- The toothed rim of a 30:1 worm gear, fixed for life to a steel hub.
- Worm: hardened steel, one right-handed start, module 2, pressure angle 20°, 20 mm pitch and 24 mm tip diameter. Its axis is 40 mm from the wheel's, crossed at 90°, in the wheel's mid-plane.
- Hub, from that mid-plane: a collar 44 mm across and 8 mm wide, centred, with six notches of 12 mm diameter cut 3 mm deep; 36 mm diameter on both sides, up to bearings at ±15 mm.
- The chamber round the wheel is 67 mm across.
- Torque 14.7 N m running at 100 rpm, 40 N m in a jam. Oil at 90 °C.
- The hobbing machine cannot feed radially.
- 10,000 a year.

Thirty teeth follow from one start and 30:1. They slide on hardened steel, so the rim is phosphor bronze. It is cast in a lost-wax mould round the hub, and fills the notches, so no screws or press fit are needed.

The rim is 65 mm across, 1 mm clear of the chamber, and 18 mm wide. A throat of 8 mm radius lets the tips follow the worm's core.

Plunging a worm-sized hob is ruled out. The gaps are hobbed straight through, 0.4 mm narrow on each flank, and then milled to the worm's envelope over 13 mm of the width. The flanks then touch the thread along a line. The gaps are 0.12 mm wider than half a pitch, for backlash.

In a jam, 40 N m at 30 mm is 1,333 N. One tooth, 3.0 mm thick over 13 mm, takes it at 34 MPa in shear. Under the teeth, 5.6 mm of bronze covers the collar.

CAD program (build123d, mm):

```python
"""Worm wheel. A throated bronze rim, cast round the hub's collar. Its flanks are the envelope of the worm.
The hobbing machine cannot feed radially, so the gaps are hobbed narrow and straight through, and the flanks milled hollow"""

from functools import partial
from math import atan, cos, degrees, hypot, pi, radians, sin, sqrt, tan
from build123d import *

CENTRES = 40
DRAFT = 1.5
EDGE = 1
MODULE, TEETH, PRESSURE_ANGLE = 2, 30, 20  # one right-handed start
LEAD = pi * MODULE
WHEEL_PITCH_R = MODULE * TEETH / 2
WORM_PITCH_R = CENTRES - WHEEL_PITCH_R
LEAD_ANGLE = degrees(atan(MODULE / 2 / WORM_PITCH_R))
WHEEL_R, WHEEL_W, WHEEL_CHAMFER, WHEEL_DISH, WHEEL_BACKLASH = 32.5, 18, 2.5, 2, 0.12
THROAT_R, WRAP_W, WRAP_DEPTH = WORM_PITCH_R - MODULE, 13, 1.2 * MODULE
HOB_ANGLE, HOB_STOCK, TOOTH_FILLET = 14.5, 0.4, 0.6  # the hob leaves this stock on each flank
HUB_SHOULDER_D, HUB_COLLAR_D, HUB_COLLAR_W = 36, 44, 8
HUB_NOTCHES, HUB_NOTCH_D, HUB_NOTCH_DEPTH = 6, 12, 3  # across the collar: the bronze runs into them


def polar(r, angle):
    return r * cos(radians(angle)), r * sin(radians(angle))


def lean(height, angle=DRAFT):
    """How far a drafted wall leans over that height."""
    return height * tan(radians(angle))


def on_circle(r, angles):
    return [polar(r, angle) for angle in angles]


def evenly(count, start=0):
    return [start + k * 360 / count for k in range(count)]


def cutter_width(height, depth, angle, thicker):
    """Half the width of a generating tooth, at a height above its rounded tip, which lies that depth under the pitch line."""
    rounding = TOOTH_FILLET - sqrt(abs(TOOTH_FILLET ** 2 - max(TOOTH_FILLET - height, 0) ** 2))
    return LEAD / 4 + thicker + lean(height - depth, angle) - rounding * tan(radians(45 - angle / 2))


def generated(r, side, rack, pitch_r):
    """The angle of the flank that a rack of points (x, y) leaves at radius r, as it rolls on the pitch circle."""
    return side * degrees(max(side * (atan(y / x) - (y - along) / pitch_r) for x, along in rack if x <= r for y in (-sqrt(r * r - x * x), sqrt(r * r - x * x))))


def hobbed_flank(r, side):
    pitch_r, depth = WHEEL_PITCH_R / cos(radians(LEAD_ANGLE)), 1.25 * MODULE
    return generated(r, side, [(pitch_r - depth + k / 50, side * cutter_width(k / 50, depth, HOB_ANGLE, -HOB_STOCK)) for k in range(350)], pitch_r)


def wrapped_root(z):
    return CENTRES - sqrt((WORM_PITCH_R + WRAP_DEPTH) ** 2 - z ** 2)


def wrapped_flank(r, side, z):
    """The worm's section in the plane z is the rack, so the flank touches the thread along a line across the face."""
    rack = []
    for k in range(350):
        x = wrapped_root(z) + k / 50
        height = WORM_PITCH_R + WRAP_DEPTH - hypot(CENTRES - x, z)
        rack.append((x, side * cutter_width(height, WRAP_DEPTH, PRESSURE_ANGLE, WHEEL_BACKLASH / 2) + MODULE / 2 * atan(z / (CENTRES - x))))
    return generated(r, side, rack, WHEEL_PITCH_R)


def tooth_gap(flank, root):
    """The gap between two of the wheel's teeth, on +x, from the root out past the tips."""
    radii = [root + 0.05 + (WHEEL_R + EDGE / 2 - root) * (k / 10) ** 1.6 for k in range(11)]
    with BuildSketch() as gap:
        with BuildLine():
            left, right = (Spline([polar(r, flank(r, side)) for r in radii]) for side in (-1, 1))
            Line(left @ 0, right @ 0)
            Line(left @ 1, right @ 1)
        make_face()
    return gap.face()


THROAT_LIP = sqrt(THROAT_R ** 2 - (CENTRES - WHEEL_R) ** 2)
HUB_NOTCHES_AT = on_circle((HUB_COLLAR_D + HUB_NOTCH_D) / 2 - HUB_NOTCH_DEPTH, evenly(HUB_NOTCHES, 180 / HUB_NOTCHES))


def hub_collar():
    """Locks the rim along the hub, and by its notches against turning."""
    with BuildPart() as collar:
        with BuildSketch():
            Circle(HUB_COLLAR_D / 2)
            with Locations(*HUB_NOTCHES_AT):
                Circle(HUB_NOTCH_D / 2, mode=Mode.SUBTRACT)
        extrude(amount=HUB_COLLAR_W / 2, both=True)
    return collar.part


half, over = WHEEL_W / 2, WHEEL_W / 2 + EDGE
twist = degrees(over * tan(radians(LEAD_ANGLE)) / WHEEL_PITCH_R)
hobbed = tooth_gap(hobbed_flank, WHEEL_PITCH_R / cos(radians(LEAD_ANGLE)) - 1.25 * MODULE)
sections = [Plane.XY.offset(z) * tooth_gap(partial(wrapped_flank, z=z), wrapped_root(z)) for z in (WRAP_W * k / 6 for k in range(-3, 4))]
with BuildPart() as sector:
    with BuildSketch(Plane.XZ.rotated((0, 0, -180 / TEETH))):
        with BuildLine():
            side = [(WHEEL_R, THROAT_LIP), (WHEEL_R, half - WHEEL_CHAMFER), (WHEEL_R - WHEEL_CHAMFER, half), (HUB_SHOULDER_D / 2 + WHEEL_DISH, half), (HUB_SHOULDER_D / 2, half - WHEEL_DISH)]
            Polyline(*side, *[(r, -z) for r, z in reversed(side)])
            ThreePointArc((WHEEL_R, -THROAT_LIP), (CENTRES - THROAT_R, 0), (WHEEL_R, THROAT_LIP))
        make_face()
    revolve(axis=Axis.Z, revolution_arc=360 / TEETH)
    loft([Pos(Z=k * over) * Rot(Z=k * twist) * hobbed for k in (-1, 0, 1)], mode=Mode.SUBTRACT)
    loft(sections, mode=Mode.SUBTRACT)
skin = sector.faces() - sector.faces().filter_by(GeomType.PLANE).filter_by(Plane.XY, reverse=True)
with BuildPart() as rim:
    add(Solid(Shell([Rot(Z=angle) * face for angle in evenly(TEETH) for face in skin])))
    add(hub_collar(), mode=Mode.SUBTRACT)

result = rim.part
```
